Front half of the housing for a drone's stabilised camera, 20,000 a year. It tilts 110° down and 35° up. It also rolls 35° to each side about the level fore-and-aft line through the datum, together with the side housings and the bracket, but not the screw heads.

Datum: tilt axis at mid-width; x to the left, y up, z forward. The rear half meets it at z = 0.
- Module: 24 x 18 x 1 mm board at z = 0 to 1, lens 13.6 mm across up to z = 13.2, 0.8 W. Two M1.6 x 8 screws at (9.6, 6.4) and (-9.6, -6.4) come from behind and end at z = 5.
- Cover glass: 27 x 19 x 0.6 mm, 4.5 mm corners, rear face at z = 14.
- Axles on the x axis, 4 mm, from x = ±13.6 outward. The left one is the motor's, with a flat 1.6 mm forward of its centre. Each has a 6 mm collar at its inner end, from x = ±12.6 to ±13.6. No backlash allowed.
- Side housings begin at x = ±16.6. The right one holds end stops for a lug at y = 9.1 to 10.9, z = 0 to 2, reaching x = -18.6.
- Screw heads hang 21.8 mm above the axis; a bracket 15.8 mm behind it reaches 6.4 mm below.

The housing must hold two axles in line, and the module warms it, so it is die-cast in aluminium A380 with 1.3 mm walls. It is 32.4 x 26 mm at the back and tapers to 30.8 x 23.4 mm at the front, which gives draft and pulls the corners in. They swing at 19 mm radius. With full roll and full upward tilt they rise to 21.2 mm, which leaves 0.6 mm under the screw heads at 21.8 mm.

The axles lie in the parting plane, so each half takes half of a 4.04 mm seat. The 0.04 mm is for adhesive, which removes backlash. The left seat copies the motor shaft's flat and carries its torque. Casting holds about 0.05 mm at best, so the seats are cast undersize and milled. Their inner faces lean inward with the draft, which alone would run them 0.08 mm into the rims of the axles' collars. So these faces are cast 0.3 mm proud and milled square at x = ±13.6 in the same setting, to a depth of 3.2 mm, which clears the collars' 3 mm radius. The rear half's seats lean into the collars likewise, and its designer is asked to have them milled square at x = ±13.6 to the same depth.

Two bosses end at z = 1 and press on the module's board. Their M1.6 threads are 4.8 mm deep, and the screws use 4 mm of that.

The glass lies in a 1 mm recess, 0.4 mm below the rim, which guards it from scratches. A 15 mm opening behind it clears the lens. The stop lug is cast on. Holes are drilled and tapped, then the part is painted black. Seats, threads, rear face and glass recess are masked: 0.02 mm of paint all round would fill the seats, and the adhesive must grip metal.

CAD program (CadQuery, mm):

```python
"""Camera front."""

import math
import cadquery as cq

SIDES = (1, -1)                     # left, right
DRAFT = 1
GLUE_GAP = 0.04                     # on the diameter of a bonded seat
CAMERA_X, CAMERA_R, CAMERA_FRONT, CAMERA_WALL = 16.2, 13, 15, 1.3
HOOD_SIZE = (30.8, 23.4)
WINDOW_SIZE = (27, 19)
WINDOW_R = 4.5
CAMERA_SCREWS = [(9.6, 6.4), (-9.6, -6.4)]
CUP_X = 16.6
STUB_D = 4
CAMERA_TAP = 4.8
SEAT_X = 13.6
STUB_SEAT = STUB_D + GLUE_GAP
STUB_FLAT = 1.6
STOP_LUG = 2


def tan(angle):
    return math.tan(math.radians(angle))


def peg(d, z0, z1, at=(0, 0), draft=DRAFT):
    """A round boss or hole, d across at z0, that narrows toward z1."""
    height = z1 - z0
    return cq.Workplane(obj=cq.Solid.makeCone(d / 2, d / 2 - height * tan(draft), height, cq.Vector(*at, z0)))


def rounded(xs, ys, z, radius=0):
    """A rectangle at height z."""
    (x0, x1), (y0, y1) = xs, ys
    wire = cq.Wire.makePolygon([cq.Vector(x, y, z) for x, y in [(x0, y0), (x1, y0), (x1, y1), (x0, y1)]], close=True)
    return wire.fillet2D(radius, wire.Vertices()) if radius else wire


def lofted(*wires):
    return cq.Workplane(obj=cq.Solid.makeLoft(list(wires), True))


def block(xs, ys, z0, z1, radius=0, draft=DRAFT):
    """A rib, pad or pocket of that size at z0, that narrows toward z1."""
    (x0, x1), (y0, y1), d = sorted(xs), sorted(ys), abs(z1 - z0) * tan(draft)
    return lofted(rounded((x0, x1), (y0, y1), z0, radius), rounded((x0 + d, x1 - d), (y0 + d, y1 - d), z1, radius and radius - d))


def both(size):
    return -size / 2, size / 2


def turned(profile):
    """A solid about z from (radius, z) corners."""
    return cq.Workplane("XZ").polyline(profile).close().revolve(360, (0, 0, 0), (0, 1, 0))


def tapped_hole(depth, beyond):
    """M1.6 along z, with the tap drill's hole and point beyond the thread."""
    return turned([(0, 0), (0.8, 0), (0.8, depth), (0.625, depth), (0.625, depth + beyond - 0.37), (0, depth + beyond)])


def flatted_stub(z0, z1, play=0):
    """The pitch motor's shaft, with its flat toward -x."""
    r, flat = (STUB_D + play) / 2, STUB_FLAT + play / 2
    y = math.sqrt(r**2 - flat**2)
    return (
        cq.Workplane("XY", origin=(0, 0, z0))
        .moveTo(-flat, -y)
        .threePointArc((r, 0), (-flat, y))
        .close()
        .extrude(z1 - z0)
    )


def axle_seats():
    """Trunnion and motor shaft are bonded in these, so that the camera has no backlash."""
    trunnion = cq.Workplane("XY", origin=(0, 0, 12)).circle(STUB_SEAT / 2).extrude(6)
    return [
        trunnion.rotate((0, 0, 0), (0, 1, 0), -90),
        flatted_stub(12, 18, GLUE_GAP).rotate((0, 0, 0), (0, 1, 0), 90),
    ]


def shrunk(span, by):
    return span[0] + by, span[1] - by


xs, ys = both(2 * CAMERA_X), both(2 * CAMERA_R)
hood_xs, hood_ys = map(both, HOOD_SIZE)

part = (
    lofted(rounded(xs, ys, 0, 4), rounded(hood_xs, hood_ys, CAMERA_FRONT, 6.4))
    .faces(">Z").edges().fillet(0.9)
)
part = part.cut(lofted(
    rounded(shrunk(xs, CAMERA_WALL), shrunk(ys, CAMERA_WALL), 0, 2.7),
    rounded(shrunk(hood_xs, CAMERA_WALL), shrunk(hood_ys, CAMERA_WALL), CAMERA_FRONT - 2.2, 5),
))

# seats of the pitch axle, cast proud inside
for side in SIDES:
    seat = block((side * (SEAT_X - 0.3), side * 15.3), both(8), 0, CAMERA_FRONT - 1.6, draft=-1.5)
    part = part.union(seat.intersect(block(both(30.2), both(20), 0, 20, draft=2)))
for at in CAMERA_SCREWS:
    part = part.union(peg(3.6, 1, CAMERA_FRONT - 1.6, at, -2))
# pitch stop, inside the right housing
part = part.union(block((-CUP_X - STOP_LUG, 1 - CAMERA_X), (9.1, 10.9), 0, STOP_LUG, draft=3))

part = part.cut(block(*(both(v + 0.2) for v in WINDOW_SIZE), CAMERA_FRONT - 1, CAMERA_FRONT + 1, WINDOW_R + 0.1, -3))
part = part.cut(peg(15, CAMERA_FRONT - 3, CAMERA_FRONT, draft=-3))
for seat in axle_seats():
    part = part.cut(seat)
# milled square for the axles' collars
for side in SIDES:
    part = part.cut(block((side * (SEAT_X - 1), side * SEAT_X), both(9), -1, 3.2, draft=0))
for at in CAMERA_SCREWS:
    part = part.cut(tapped_hole(CAMERA_TAP, 1.2).translate((*at, 1)))

result = part
```
